- Leads two cables from a standing flange, round a turning winch head, to a slip ring on top. It also keeps the slip ring's outer half from turning.
- Datum: the head's upright axis, and the flange's top face.
- Foot: the flange is 22 mm thick and 370 mm across; the conduit can enter it 160 mm from the axis.
- Top: the slip ring has a level clamp for a 20 mm tube, 1,385 mm above the flange. Its mouth is 50 mm from the axis, and it needs at least 20 mm of tube.
- The head turns at up to 35 rpm and sweeps a radius of 511 mm. The underside of its pulley is 186 mm above the flange.
- Cables: one supply, one screened bus, together at most 14 mm wide.
- Load: the slip ring's drag and the cables only.
- Clean hall, in view; 30 a year.

Since the head between flange and slip ring turns, the cables have to go round it, and something has to hold the slip ring against its drag. One bent tube does both.

The clamp asks for 20 mm outside. A wall of 2 mm leaves a 16 mm bore for cables that need 14.

From the flange the tube rises just enough for its first bend and runs outward 53 mm above the face, well under the pulley. It then stands upright 540 mm from the axis. Its inner side is at 530 mm, so the head's farthest corner passes with 19 mm to spare. At the top it turns inward, and enters the clamp by 25 mm.

All three bends lie in one plane and share a radius of 45 mm, so one bending tool makes them. The first bend goes the opposite way to the other two, so the tube is turned over once in the tool, by 180 degrees, between the first and the second. 304L welds to the stainless flange and needs no paint.

CAD program (build123d, mm):

```python
"""Head conduit. Takes the wires round the turning head, and keeps the slip ring's stator still."""

from build123d import *

CUT = Mode.SUBTRACT
SPOOL_TOP = 12055
CONDUIT_TOP = 13440
CONDUIT_R = 540
CONDUIT_FOOT = 12108
CONDUIT_PATH = [(x, 0, z - SPOOL_TOP) for x, z in ((-160, SPOOL_TOP - 22), (-160, CONDUIT_FOOT), (-CONDUIT_R, CONDUIT_FOOT), (-CONDUIT_R, CONDUIT_TOP), (-25, CONDUIT_TOP))], 45


def bent_tube(d, wall, points, r):
    with BuildLine() as path:
        FilletPolyline(*points, radius=r)
    with BuildSketch(Plane(points[0], z_dir=Vector(points[1]) - Vector(points[0]))) as sketch:
        Circle(d / 2)
        if wall:
            Circle(d / 2 - wall, mode=CUT)
    sweep(sketch.sketch, path.wire())


with BuildPart() as p:
    bent_tube(20, 2, *CONDUIT_PATH)

result = p.part
```
